- Turns with a door lock's spindle and pulls the door onto its foam seal from behind the frame.
- Datum: spindle axis. The spindle ends in an 8 mm square; a screw in its end holds the cam on.
- Shut, the cam points at a keeper that lies 34 to 40 mm from the axis and has a flat crest 24 mm long.
- It opens by a quarter turn, anticlockwise from outside.
- An 8 mm peg stands fixed in the door, 13 mm from the axis, opposite the keeper.
- Open, nothing may reach more than 20 mm toward the doorway's edge.
- Pull at the keeper: 250 N.
- Outdoor cabinet; 900 a year.

The peg is there already, so the cam can limit its own travel. A curved notch 8.3 mm wide, centred on the peg's 13 mm radius, ends the movement after 90° both ways and saves a separate stop plate.

The arm is 20 mm wide, so it rests wholly on the keeper's crest, and 55 mm long, which carries it 15 mm past. The hub's radius of 14 mm stays inside the 20 mm allowed when open.

Square, notch and outline come from one laser cut in 5 mm S235, zinc-plated afterwards. The 8.2 mm square slips onto the spindle.

The weakest section runs across square and notch, where 14.65 mm of width is left: 250 × 37 / 61 = 152 MPa, below the 235 MPa yield.

CAD program (build123d, mm):

```python
"""Lock cam."""

from build123d import *

UP, DOWN, RIGHT, LEFT, BACK, FRONT = (Vector(v) for v in ((0, 0, 1), (0, 0, -1), (1, 0, 0), (-1, 0, 0), (0, 1, 0), (0, -1, 0)))
CUT = Mode.SUBTRACT
LOCK_BUSH_D = 18
LOCK_SQUARE = 8
CAM_T = 5
CAM_L, CAM_W, LOCK_TURN, LOCK_STOP_D = 55, 20, 90, 8
LOCK_STOP_R = (LOCK_BUSH_D + LOCK_STOP_D) / 2


def both(half):
    return -half, half


def block(x, y, z, mode=Mode.ADD):
    with Locations((min(x), min(y), min(z))):
        Box(abs(x[1] - x[0]), abs(y[1] - y[0]), abs(z[1] - z[0]), align=Align.MIN, mode=mode)


def pad(sketch, span, axis="Z", mode=Mode.ADD):
    """Extrudes a sketch along an axis; its coordinates are the two others, in the order x, y, z."""
    plane, way = {"X": (Plane.YZ, RIGHT), "Y": (Plane.XZ, BACK), "Z": (Plane.XY, UP)}[axis]
    extrude(Pos(way * min(span)) * plane.location * sketch, abs(span[1] - span[0]), dir=way, mode=mode)


def outline(points, corner=0):
    with BuildSketch() as sketch:
        with BuildLine():
            Polyline(*points, close=True)
        make_face()
        if corner:
            fillet(sketch.vertices(), corner)
    return sketch.sketch


def rectangle(x, y, corner=0):
    return outline([(x[0], y[0]), (x[1], y[0]), (x[1], y[1]), (x[0], y[1])], corner)


def arc_slot(r, start, sweep_angle, width):
    with BuildSketch() as sketch:
        with BuildLine(mode=Mode.PRIVATE):
            middle = CenterArc((0, 0), r, start, sweep_angle)
        SlotArc(middle, width)
    return sketch.sketch


with BuildPart() as part:  # the notch in its hub ends the quarter turn
    with BuildSketch() as plan:
        add(rectangle((0, CAM_L), both(CAM_W / 2)))
        Circle(LOCK_STOP_R + 1)
        fillet(plan.vertices(), 3)
    extrude(amount=-CAM_T)
    pad(arc_slot(LOCK_STOP_R, 180 - LOCK_TURN, LOCK_TURN, LOCK_STOP_D + 0.3), (-CAM_T, 0), mode=CUT)
    block(both(LOCK_SQUARE / 2 + 0.1), both(LOCK_SQUARE / 2 + 0.1), (-CAM_T, 0), CUT)

result = part.part
```
